Design the plate that carries the free-running end of a tilting camera cradle, opposite its servo. The datum is the tilt axis at the plate's inner face; x rearward, y up, in mm.
- Flanged bearing: 6.35 × 12.7 × 4.76, flange 13.9 × 1.14, entering from outside. A 9.5 mm spacer on the cradle ends 5.7 outside the datum; leave 0.3 to 0.5 of end play, whatever the stock's thickness.
- The servo's screws face this plate at (6.5, 13.5), (13.5, 6.5), (−20.6, −27.7) and (−27.7, −20.6). A No. 1 screwdriver must reach them.
- Floor tabs, 12.7 × 6.35, at (±15.65, −36.1), with a No. 4 screw into the floor's edge between them. A tie rod's 6-32 screw at (7, −15.5).
- The platform, 6.35 thick and reaching 26 to front and rear of its middle, swings with its underside 22.25 from the axis, 63° forward to 98° back.
- Radial load up to 37 N.
- 500 plates a year.

End play decides how the bearing is seated. The plate is routed from 6.35 mm ABS sheet, whose thickness varies, so the recess for the flange is cut to a floor 4.15 mm from the inner face. With the 1.14 mm flange, that leaves 0.4 mm to the spacer. The bore is reamed to 12.63 mm, a 0.07 mm press that suits plastic.

Four 5.1 mm holes let the driver through to the servo's screws. The lower two sit 0.6 mm beyond their screws, which widens the web to the long lightening window from 1.1 to 1.6 mm; the driver leans slightly.

The back follows a line 20.5 mm from the axis and the head stays within that, 1.75 mm inside the platform's path. At 63° forward, the platform's front edge clears the slanting arm by 0.4 mm. The foot has two slots with 0.15 mm of play around the floor's tabs and a clearance hole between them for the screw.

The model, in build123d:

```python
"""Bearing upright. The sheet's smooth face is the inner one, on z = 0."""

from math import cos, radians, sin, tan
from build123d import *

TILT_BACK = 98
SHEET = 6.35  # 6.03 to 6.67 as delivered; the slots follow this size, so set it to each delivery; the end play does not depend on it
TAB_L = 12.7
TAB_PLAY = 0.15  # each side of a tab in its slot
LEAD_IN = 0.4  # chamfer at the slots' mouths
SLOT_MOUTH_R = 1  # corner of a slot's lead-in
RELIEF_D = 1.6  # lets a square tab into a routed corner
RELIEF_IN = 0.5  # the relief's centre from both walls
INSIDE_R = 1.7  # routed inside corners
NO6_CLEAR = 3.9
NO4_CLEAR = 3.3
CASE_MID = 10  # the case's middle from the output axis
EAR_PITCH_L = 48.3
EAR_PITCH_W = 10
SEAT_LEAD_IN = 0.3
FLOOR_W = 44
AXIS_UP = 39.3  # tilt axis above the floor's underside
FOOT_W, FOOT_UNDER, FOOT_R = 49.5, 3.175, 3.2
HEEL_OVER, HEEL_R = 2, 2
BACK_OFF, CROWN_R, BROW_R = 20.5, 18, 8  # back and head stay this near the tilt axis: the platform clears them by twice the servo's play
SLANT = 45  # of the tilt servo
ARM_L, ARM_W, ARM_R = 58.4, 25.4, 4.5
TRIANGLE_OVER, TRIANGLE_OFF = 3.5, 16  # from the floor's top, and from the arm's middle
TRIANGLE_BACK, TRIANGLE_TOP = 8, -21.5  # from the tilt axis; its tip is cut off under the tie standoff
LIGHTENING_W, LIGHTENING_END, LIGHTENING_R = 10.2, 31, 2.5
LIGHTENING_START = 10.5
ACCESS_D = 5.1  # passes a No. 1 driver to the servo's screws
ACCESS_OUT = 0.6  # the lower pair lies beyond its screws, to keep a web; the driver leans one degree
TIE_AT = (7, -15.5)  # from the tilt axis; close under the servo, so that a camera screw's head passes outside it
TILT_OD = 12.7
TILT_SEAT = TILT_OD - 0.07  # reamed, a press fit in ABS; the spacers keep the flange in its recess
RECESS_D, TILT_SEAT_L = 15.9, 4.15  # the recess's floor counts from the smooth face, and leaves 0.4 of end play at the spacers
SEAT_LEAD_ANGLE = 60
RECESS_DEPTH = SHEET - TILT_SEAT_L
SLOT_L, SLOT_W = TAB_L + 2 * TAB_PLAY, SHEET + 2 * TAB_PLAY
FLOOR_MID = SHEET / 2 - AXIS_UP  # in an upright, from the tilt axis
SIDES = (-1, 1)
CORNERS = [(-1, -1), (1, -1), (1, 1), (-1, 1)]


def on_arm(along, across):
    """A place in an upright: along the servo toward its motor end, and square to that, upward."""
    c, s = cos(radians(SLANT)), sin(radians(SLANT))
    return (-along * c - across * s, -along * s + across * c)


def relief_centres(corners):
    """corners: each inside corner's x and y, and the signs of the way into the open."""
    return [(x + i * RELIEF_IN, y + j * RELIEF_IN) for x, y, i, j in corners]


def slot_corners(length, width):
    return [(i * length / 2, j * width / 2, -i, -j) for i, j in CORNERS]


EAR_HOLES = [(CASE_MID + i * EAR_PITCH_L / 2, j * EAR_PITCH_W / 2) for i, j in CORNERS]
UPRIGHT_SLOTS = [(i * (FLOOR_W - TAB_L) / 2, FLOOR_MID) for i in SIDES]
UPPER_ACCESS = [on_arm(x, y) for x, y in EAR_HOLES if x < 0]
ACCESS_HOLES = UPPER_ACCESS + [on_arm(x + ACCESS_OUT, y) for x, y in EAR_HOLES if x > 0]


def at_points(sketch, points):
    """The sketch's vertices at these places."""
    return [min(sketch.vertices(), key=lambda v: (Vector(v) - Vector(p)).length) for p in points]


def slot_cutter(length, width):
    """A tab's slot through the sheet, with corner reliefs, and a lead-in on the upper side."""
    with BuildPart() as slot:
        with BuildSketch():
            Rectangle(length, width)
            with Locations(*relief_centres(slot_corners(length, width))):
                Circle(RELIEF_D / 2)
        extrude(amount=SHEET)
        with BuildSketch(Plane.XY.offset(SHEET)):
            RectangleRounded(length + 2 * LEAD_IN, width + 2 * LEAD_IN, SLOT_MOUTH_R)
        extrude(amount=-LEAD_IN, taper=45)
    return slot.part


def upright_outline():
    """The tilt axis is the origin. The back leans in, so that the platform swings past it."""
    sole, heel = -AXIS_UP - FOOT_UNDER, SHEET + HEEL_OVER - AXIS_UP
    nose, brow = on_arm(CASE_MID + ARM_L / 2, ARM_W / 2), on_arm(CASE_MID - ARM_L / 2, ARM_W / 2)
    lean, end = radians(TILT_BACK - 90), ARM_L / 2 - CASE_MID
    crown = on_arm(-end, (end * cos(radians(SLANT) + lean) - BACK_OFF) / sin(radians(SLANT) + lean))
    chin = (-FOOT_W / 2, nose[1] - (-FOOT_W / 2 - nose[0]) / tan(radians(SLANT)))
    ankle = (crown[0] - (crown[1] - heel) * tan(lean), heel)
    toes = [(i * FOOT_W / 2, sole) for i in SIDES]
    with BuildSketch() as outline:
        Polygon(*toes, (FOOT_W / 2, heel), ankle, crown, brow, nose, chin, align=None)
        for points, radius in (([*toes, chin], FOOT_R), ([nose], ARM_R), ([brow], BROW_R), ([crown], CROWN_R), ([(FOOT_W / 2, heel)], HEEL_R), ([ankle], INSIDE_R)):
            fillet(at_points(outline, points), radius)
    return outline.sketch


def triangle_window():
    low = SHEET + TRIANGLE_OVER - AXIS_UP
    drop, slope = TRIANGLE_OFF / cos(radians(SLANT)), tan(radians(SLANT))
    with BuildSketch() as window:
        Polygon(((low + drop) / slope, low), (TRIANGLE_BACK, low), (TRIANGLE_BACK, TRIANGLE_TOP), ((TRIANGLE_TOP + drop) / slope, TRIANGLE_TOP), align=None)
        fillet(window.vertices(), INSIDE_R)
    return window.sketch


def lightening_window():
    with BuildSketch() as window:
        with Locations(on_arm((LIGHTENING_START + LIGHTENING_END) / 2, 0)):
            RectangleRounded(LIGHTENING_END - LIGHTENING_START, LIGHTENING_W, LIGHTENING_R, rotation=SLANT)
    return window.sketch


def upright_blank(smooth_face):
    """The plate before its bearing seat, access holes and long window are cut. The floor's tabs enter from the smooth face."""
    with BuildPart() as upright:
        extrude(upright_outline(), SHEET)
        extrude(triangle_window(), SHEET, mode=Mode.SUBTRACT)
        with Locations(smooth_face):
            with Locations(*[(x, y * smooth_face.y_dir.Y, -SHEET) for x, y in UPRIGHT_SLOTS]):
                add(slot_cutter(SLOT_L, SLOT_W), mode=Mode.SUBTRACT)
        with Locations((0, FLOOR_MID)):
            Hole(NO4_CLEAR / 2)
        with Locations(TIE_AT):
            Hole(NO6_CLEAR / 2)
    return upright.part


with BuildPart() as upright:
    add(upright_blank(Plane((0, 0, 0), (1, 0, 0), (0, 0, -1))))
    extrude(lightening_window(), SHEET, mode=Mode.SUBTRACT)
    with Locations(*ACCESS_HOLES):
        Hole(ACCESS_D / 2)
    with Locations((0, 0, SHEET)):
        Hole(RECESS_D / 2, RECESS_DEPTH)
    with Locations((0, 0, SHEET - RECESS_DEPTH)):
        CounterSinkHole(TILT_SEAT / 2, TILT_SEAT / 2 + SEAT_LEAD_IN, counter_sink_angle=SEAT_LEAD_ANGLE)

result = upright.part
```
